Needed: 20,000 a year of the wearing part that seals a vacuum gripper against oily steel panels. Depths run down from the underside of the metal collar that it hangs from.

- Collar: 20 mm across, with two flats 16.9 mm apart.
- Spigot: 12 mm across, down to 5.5 mm. Then a flange, 16 mm across, to 7.5 mm, its nose sloping at 35 degrees to the axis down to 13.9 mm across. A 6 mm air bore runs through.
- It is changed by hand, seals on the spigot and should hold a 100 N pull.
- Pull on the panel: 36 N at -0.6 bar, 51 N at -0.9 bar; 62 N sideways on dry sheet.
- Panels may be domed to 40 mm radius, 7 degrees askew or 4 mm low. They must never touch the spigot.
- Room: 18 mm deep, and 50 mm across even when flattened.

Pull sets the lip. At about 62% of the ideal force, 35 mm gives 962 mm² × 0.06 N/mm² × 0.62 = 36 N. The material is polyurethane rubber of 50 Shore A, soft enough to follow domes and to stretch over the flange. It is pressed and cured in a steel mould without a gate.

The lip is 0.7 mm thick and the skirt thickens to about 2 mm at its root, which springs it back. Eighteen cleats stop the panel 9.5 mm below the collar, 2 mm short of the metal, after a stroke of 5.5 mm. The gaps between them carry the vacuum outward. A smooth ring nearly 3 mm wide outside them seals.

The neck's bore is 11 mm, so the spigot stretches it by 9%. At 5.7 mm long it is squeezed in the 5.5 mm groove. A 35 degree funnel, 14 mm wide, takes the flange's nose. A 22 mm band backs the flange's seat. A soft, loose cup may slip off below 100 N, so the hold needs testing.

The model, in CadQuery:

```python
"""Cup. Heights run up from the free lip; the collar's underside is at CUP_HEIGHT."""

import math
import cadquery as cq

LIP_D = 35.0
LIP_ROUND = 0.35
LIP_LEAN = 30.0  # the skirt leaves the lip at this angle to the axis
SKIRT_HEIGHT = 8.0
SKIRT_OUTER_R = 19.0
SKIRT_INNER_R = 28.0  # the wall grows from 0.7 at the lip to about 2 at the root
SKIRT_BLEND = 1.5
BAND_D = 22.0
BAND_HEIGHT = 10.0
BAND_RISE = 0.5
NECK_D = 20.0
NECK_BLEND = 0.3
CUP_HEIGHT = 15.0
CUP_DRAFT = 0.6  # on band, neck and seat
NECK_BORE = 11.0  # as moulded; the spigot stretches it by 9% to seal, the flange by 45% in passing
NECK_SQUEEZE = 0.2  # as moulded; keeps the neck tight between collar and flange
NECK_MOUTH = 1.5  # width of the funnel that takes the flange's nose
NECK_EDGE = 0.2  # round on the bore's lower edge, which slips over the flange
SEAT_D = 15.0  # grips the flange
SEAT_BLEND = 0.3
ROOF_HEIGHT = 7.9  # where the seat opens into the skirt
CLEAT_PAIRS = 9
CLEAT_TIP_D = 29.2
CLEAT_TIP_HEIGHT = 2.7
CLEAT_KNEE_D = 19.0  # inside this the soles are level
STROKE = 5.5  # height of the level soles, on which the work comes to rest
CLEAT_DRAFT = 2.0
CLEAT_SINK = 0.5  # how far a cleat is rooted in the wall
LONG_CLEAT_WIDTH = 2.0
LONG_CLEAT_NOSE_D = 16.2
SHORT_CLEAT_WIDTH = 1.5
SHORT_CLEAT_NOSE_D = 18.4
SPIGOT_LENGTH = 5.5  # puts the flange inside the band, where the cup's wall is thickest
FLANGE_LEAD = 35.0  # to the axis, as is the neck's funnel, so that it spreads the neck and doesn't roll it under
FLANGE_ROUND = 0.3  # spares the cup
FLANGE_HEIGHT = CUP_HEIGHT - SPIGOT_LENGTH
SHOULDER_HEIGHT = FLANGE_HEIGHT - NECK_SQUEEZE
THROAT_HEIGHT = CUP_HEIGHT - NECK_MOUTH / math.tan(math.radians(FLANGE_LEAD))


def tan(degrees):
    return math.tan(math.radians(degrees))


def corner(x, y):
    """Selects the sketch's vertex at (x, y)."""
    return cq.selectors.NearestToPointSelector((x, y, 0))


lip = cq.Vector(LIP_D / 2 - LIP_ROUND, LIP_ROUND)
lip_side = cq.Vector(math.cos(math.radians(LIP_LEAN)), math.sin(math.radians(LIP_LEAN))) * LIP_ROUND
lip_inner, lip_outer = lip - lip_side, lip + lip_side
root = (BAND_D / 2, SKIRT_HEIGHT)
band_top = (BAND_D / 2 - (BAND_HEIGHT - SKIRT_HEIGHT) * tan(CUP_DRAFT), BAND_HEIGHT)
neck_foot = (NECK_D / 2, BAND_HEIGHT + BAND_RISE)
neck_top = (NECK_D / 2 - (CUP_HEIGHT - neck_foot[1]) * tan(CUP_DRAFT), CUP_HEIGHT)
seat_mouth = (SEAT_D / 2 + (SHOULDER_HEIGHT - ROOF_HEIGHT) * tan(CUP_DRAFT), ROOF_HEIGHT)
knee, tip = cq.Vector(CLEAT_KNEE_D / 2, STROKE), cq.Vector(CLEAT_TIP_D / 2, CLEAT_TIP_HEIGHT)
sole_end = tip + (tip - knee).normalized() * (2 * CLEAT_SINK)
cleats = ((LONG_CLEAT_WIDTH, LONG_CLEAT_NOSE_D, 0), (SHORT_CLEAT_WIDTH, SHORT_CLEAT_NOSE_D, 180 / CLEAT_PAIRS))

# Cleats: round-nosed ribs, trimmed to wedges between their soles and the wall
ribs = cq.Workplane("XY", origin=(0, 0, sole_end.y - CLEAT_SINK))
for width, nose_d, first in cleats:
    ribs = ribs.polarArray((LIP_D + nose_d) / 4, first, 360, CLEAT_PAIRS).slot2D((LIP_D - nose_d) / 2, width)
ribs = ribs.extrude(ROOF_HEIGHT, taper=-CLEAT_DRAFT)
wedge = (
    cq.Workplane("XZ")
    .moveTo(SEAT_D / 2, STROKE)
    .lineTo(knee.x, knee.y)
    .lineTo(sole_end.x, sole_end.y)
    .lineTo(BAND_D / 2, SKIRT_HEIGHT - CLEAT_SINK)
    .lineTo(SEAT_D / 2, ROOF_HEIGHT + CLEAT_SINK)
    .close()
    .revolve(360, (0, 0), (0, 1))
)
ribs = ribs.intersect(wedge)

# Lip, skirt, band and neck
outline = (
    cq.Workplane("XY")
    .moveTo(lip_inner.x, lip_inner.y)
    .threePointArc((lip.x, lip.y - LIP_ROUND), (lip_outer.x, lip_outer.y))
    .radiusArc(root, -SKIRT_OUTER_R)
    .lineTo(*band_top)
    .lineTo(*neck_foot)
    .lineTo(*neck_top)
    .lineTo(NECK_BORE / 2 + NECK_MOUTH, CUP_HEIGHT)
    .lineTo(NECK_BORE / 2, THROAT_HEIGHT)
    .lineTo(NECK_BORE / 2, SHOULDER_HEIGHT)
    .lineTo(SEAT_D / 2, SHOULDER_HEIGHT)
    .lineTo(*seat_mouth)
    .radiusArc((lip_inner.x, lip_inner.y), SKIRT_INNER_R)
    .close()
)
wall = (
    cq.Sketch()
    .face(outline.val())
    .vertices(corner(*root)).fillet(SKIRT_BLEND).reset()
    .vertices(corner(*neck_foot)).fillet(NECK_BLEND).reset()
    .vertices(corner(*seat_mouth)).fillet(SEAT_BLEND).reset()
    .vertices(corner(SEAT_D / 2, SHOULDER_HEIGHT)).fillet(FLANGE_ROUND).reset()
    .vertices(corner(NECK_BORE / 2, SHOULDER_HEIGHT)).fillet(NECK_EDGE).reset()
)
cup = cq.Workplane("XZ").placeSketch(wall).revolve(360, (0, 0), (0, 1)).union(ribs)

result = cup
```
